This is the floor and inner frame of a robot's turning sensor head; 60 a year, no moulds. Zero is the pan axis at the head's underside.

A hood with 3 mm walls covers x -86 to 26, y ±50, up to 82, with M3 screws at (-76, ±41) and (3, -41). The bearing hub's 45 mm flange sits at height 5 with four M3 on a 38 circle; its 30 mm pilot reaches 2 lower. A seal runs on the underside round a 19 bore.

Camera: back at x -58, height 41, M3 at y ±10. Servo: M3 at x -38 and -46, height 34. A 40 mm fan at x -37, y -34, height 41 blows out through a 61 mm ring of vents at the front. Climate board: M3 at x -62 and -8, y 30, height 34; air enters behind it, and it mustn't feel the camera's warmth. An M12 socket and an M16 gland go through the floor.

The neck, 34 wide, ends 2 below. At the start of the pan its top reaches 32 from the axis toward +y and 17 toward -y; the head then turns anticlockwise, seen from above. Stop the 180° pan 10° past each end against 1.8 N m. Sensors weigh 1.5 kg. Damp, with spray.

Five units stand at different heights and face different ways, so I make floor and supports as one piece. At 60 a year that means PA12, printed from powder and painted.

The floor is 5 mm thick. It takes the hub's pilot in a 30.3 mm seat, 2 deep, and narrows to the 19 mm bore that the seal runs round. Camera and servo share a braced upright. Units that are screwed into the plastic get melted-in M3 inserts.

The fan blows into a round duct with a 62 mm bore, which covers the ring of vents. A 1.5 mm bulkhead at y 25.5 keeps the camera's warmth from the climate board; cables pass through a gap above height 60. A 2.5 mm hole drains spray.

Under the floor a curved rib, 4 mm thick and 8 deep, meets the neck's sides 10° past each end. Its end faces overlap the neck 17 to 22 mm along the neck's side from the pan axis, 6 mm high. The neck's 14 mm corners take part of that away: its flat side ends at 18 mm at the top, and at about 23 mm by the rib's lower edge. So about 22 mm² bears, on a 19 mm lever: 1.8 N m is 95 N, or 4.3 MPa.

CAD program (CadQuery, mm):

```python
"""Head base. The head's floor, with uprights for camera and servo, a duct from the fan to the round vent, and a bulkhead before the climate board."""

import math
import cadquery as cq

CLEAR = {3: 3.4, 4: 4.5, 5: 5.5, 6: 6.6, 8: 9}  # ISO 273 clearance holes
INSERT = {3: (4, 4), 4: (5, 6)}  # heat-set inserts: hole, length
BEARINGS = {6004: (20, 42, 12, 27), 6001: (12, 28, 8, 17.1), 6000: (10, 26, 8, 15.1), 6802: (15, 24, 5, 17.9)}  # bore, outside, width, inner ring
V_RING_FACE = 19
M12_HOLE = 12.3
NECK_ROWS = [(615, 42, -72, -43, 7), (640, 44, -74, -43, 8), (665, 44, -80, -43, 9), (682, 43, -116, -52, 12), (697, 38, -142, -70, 14), (711, 34, -146, -86, 14), (724, 34, -147, -98, 14)]  # z, width, front, back, corner
HEAD_H = 82
HEAD_LEFT = -86
HEAD_RIGHT = 26
HEAD_D = 100
HEAD_CUT = 14
HEAD_WALL = 3
HEAD_BASE_T = 5
HEAD_TOP_R = 15
HEAD_LOW_R = 8
VENT_X = -37
CAMERA_BACK = -58
CAMERA_SCREW_Y = 10
HEAD_FAN = 40
HEAD_FAN_PITCH = 32
HEAD_FAN_Y = -34
DUCT_D = 66
DUCT_WALL = 2
INLET_X = -12
BULKHEAD_Y, BULKHEAD_T, BULKHEAD_GAP, BULKHEAD_SILL, HOOD_PLAY = 25.5, 1.5, (-64, -32), 60, 0.3
HOOD_SCREWS, SOCKET_AT = ((-76, -41), (-76, 41), (3, -41)), (-32, -16)
CAMERA_GLAND = 16
CAMERA_GLAND_AT = (-39, 15)
PAN_STOP_R, PAN_STOP_H, PAN_OVERRUN = (24, 28), 8, 10  # a rib under the head meets the neck that many degrees past each end of the range
PAN_HUB_D = 30
PAN_HUB_PCD = 38
PAN_HUB_Z = 3
SERVO_Z = 34
SERVO_SCREW_X = (-38, -46)
CLIMATE_AT = (-35, 30, 34)
CLIMATE_SCREW_X = 27
BOTH = (-1, 1)


def front(y):
    """A workplane across the robot, with x and z as its axes; it extrudes toward -y."""
    return cq.Workplane("XZ", origin=(0, y, 0))


def level(z):
    """A workplane at a height."""
    return cq.Workplane("XY", origin=(0, 0, z))


def block(x, y, z):
    """A box between two values on each axis."""
    size = [abs(b - a) for a, b in (x, y, z)]
    return cq.Workplane("XY").box(*size, centered=False).translate((min(x), min(y), min(z)))


def head_form():
    """The head's outside: round shoulders, and a cut corner at each end of its right side."""
    half = HEAD_D / 2
    form = (
        block((HEAD_LEFT, HEAD_RIGHT), (-half, half), (0, HEAD_H))
        .edges("|Y and >Z").fillet(HEAD_TOP_R)
        .edges("|Y and <Z").fillet(HEAD_LOW_R)
        .faces("<Y or >Y").edges().fillet(2.5)
    )
    for s in BOTH:
        corner = [(HEAD_RIGHT - HEAD_CUT - 1, s * (half + 1)), (HEAD_RIGHT + 1, s * (half - HEAD_CUT - 1)), (HEAD_RIGHT + 1, s * (half + 1))]
        form = form.cut(cq.Workplane("XY").polyline(corner).close().extrude(HEAD_H))
    return form


HEAD_FAN_SCREWS = [(VENT_X + s * HEAD_FAN_PITCH / 2, (HEAD_H - HEAD_FAN_PITCH) / 2) for s in BOTH]  # x, z
HEAD_FAN_LEAD = (VENT_X - 13, HEAD_H / 2 + 18)
CLIMATE_SCREWS = [(CLIMATE_AT[0] + s * CLIMATE_SCREW_X, CLIMATE_AT[2]) for s in BOTH]

t, middle, room = HEAD_BASE_T, HEAD_H / 2, HEAD_D / 2 - HEAD_WALL - HOOD_PLAY

base = head_form().cut(block((HEAD_LEFT, HEAD_RIGHT), (-HEAD_D, HEAD_D), (t, HEAD_H)))

# the pan's stop: each end lies flat on a side of the neck
apex, slant = -NECK_ROWS[-1][1] / 2 / math.cos(math.radians(PAN_OVERRUN)), PAN_STOP_R[1] * math.tan(math.radians(PAN_OVERRUN))
sector = (
    cq.Workplane("XY")
    .polyline([(apex, 0), (apex - slant, PAN_STOP_R[1]), (-2 * PAN_STOP_R[1], 0), (apex - slant, -PAN_STOP_R[1])])
    .close()
    .extrude(-PAN_STOP_H)
)
pan_stop = cq.Workplane("XY").circle(PAN_STOP_R[1]).circle(PAN_STOP_R[0]).extrude(-PAN_STOP_H).intersect(sector)
base = base.union(pan_stop)

base = base.union(block((CAMERA_BACK, CAMERA_BACK + 4), (-15, 15), (t, middle + 6)))
base = base.union(block((CAMERA_BACK, SERVO_SCREW_X[0] + 4.5), (-4.5, 4.5), (t, SERVO_Z)))

duct = (
    front(HEAD_FAN_Y + DUCT_WALL)
    .center(VENT_X, middle)
    .circle(DUCT_D / 2)
    .extrude(room + HEAD_FAN_Y + DUCT_WALL)
    .union(block((VENT_X - HEAD_FAN / 2, VENT_X + HEAD_FAN / 2), (-room, HEAD_FAN_Y + DUCT_WALL), (t, middle)))
)
base = base.union(duct)
for x, z in HEAD_FAN_SCREWS:
    base = base.union(block((x - 4, x + 4), (HEAD_FAN_Y, HEAD_FAN_Y + 7), (t, z + 4)))
base = (
    base
    .cut(front(-room).center(VENT_X, middle).circle(DUCT_D / 2 - DUCT_WALL).extrude(-(room + HEAD_FAN_Y)))
    .cut(front(HEAD_FAN_Y).center(VENT_X, middle).circle((HEAD_FAN - 3) / 2).extrude(-7))
    .cut(front(HEAD_FAN_Y).center(*HEAD_FAN_LEAD).circle(5 / 2).extrude(-DUCT_WALL))
)

bulkhead = (
    block(
        (HEAD_LEFT + HEAD_WALL + HOOD_PLAY, HEAD_RIGHT - HEAD_WALL - HOOD_PLAY),
        (BULKHEAD_Y, BULKHEAD_Y + BULKHEAD_T),
        (t, HEAD_H - HEAD_WALL - HOOD_PLAY),
    )
    .edges("|Y and >Z").fillet(HEAD_TOP_R - HEAD_WALL)
    .cut(block(BULKHEAD_GAP, (BULKHEAD_Y - 1, BULKHEAD_Y + BULKHEAD_T + 1), (BULKHEAD_SILL, BULKHEAD_SILL + HEAD_H)))
)
base = base.union(bulkhead)
for x, z in CLIMATE_SCREWS:
    base = base.union(block((x - 4, x + 4), (CLIMATE_AT[1] - 7, CLIMATE_AT[1]), (t, z + 4)))
base = base.union(block((-66, -8), (room, room - 2), (t, t + 2.5)))  # this lip and the duct locate the hood

base = (
    base
    .cut(level(t).center(INLET_X, room - 5).circle(2.5 / 2).extrude(-t))  # drain
    .cut(level(t).circle((PAN_HUB_D + 0.3) / 2).extrude(-(t - PAN_HUB_Z)))
    .cut(level(PAN_HUB_Z).circle((BEARINGS[6802][1] - 2.5) / 2).extrude(-1))
    .cut(level(t).circle(V_RING_FACE / 2).extrude(-t))
    .cut(level(t).center(*SOCKET_AT).circle(M12_HOLE / 2).extrude(-t))
    .cut(level(t).center(*CAMERA_GLAND_AT).circle((CAMERA_GLAND + 0.3) / 2).extrude(-t))  # the camera's plug passes
    .cut(level(t).pushPoints(HOOD_SCREWS).circle(CLEAR[3] / 2).extrude(-t))
    .cut(
        cq.Workplane("YZ", origin=(CAMERA_BACK, 0, 0))
        .pushPoints([(s * CAMERA_SCREW_Y, middle) for s in BOTH])
        .circle(CLEAR[3] / 2)
        .extrude(4)
    )
    .cut(level(t).polarArray(PAN_HUB_PCD / 2, 45, 360, 4).circle(INSERT[3][0] / 2).extrude(-t))
    .cut(level(SERVO_Z).pushPoints([(x, 0) for x in SERVO_SCREW_X]).circle(INSERT[3][0] / 2).extrude(-7))
    .cut(front(HEAD_FAN_Y).pushPoints(HEAD_FAN_SCREWS).circle(INSERT[3][0] / 2).extrude(-7))
    .cut(front(CLIMATE_AT[1]).pushPoints(CLIMATE_SCREWS).circle(INSERT[3][0] / 2).extrude(7))
)

result = base
```
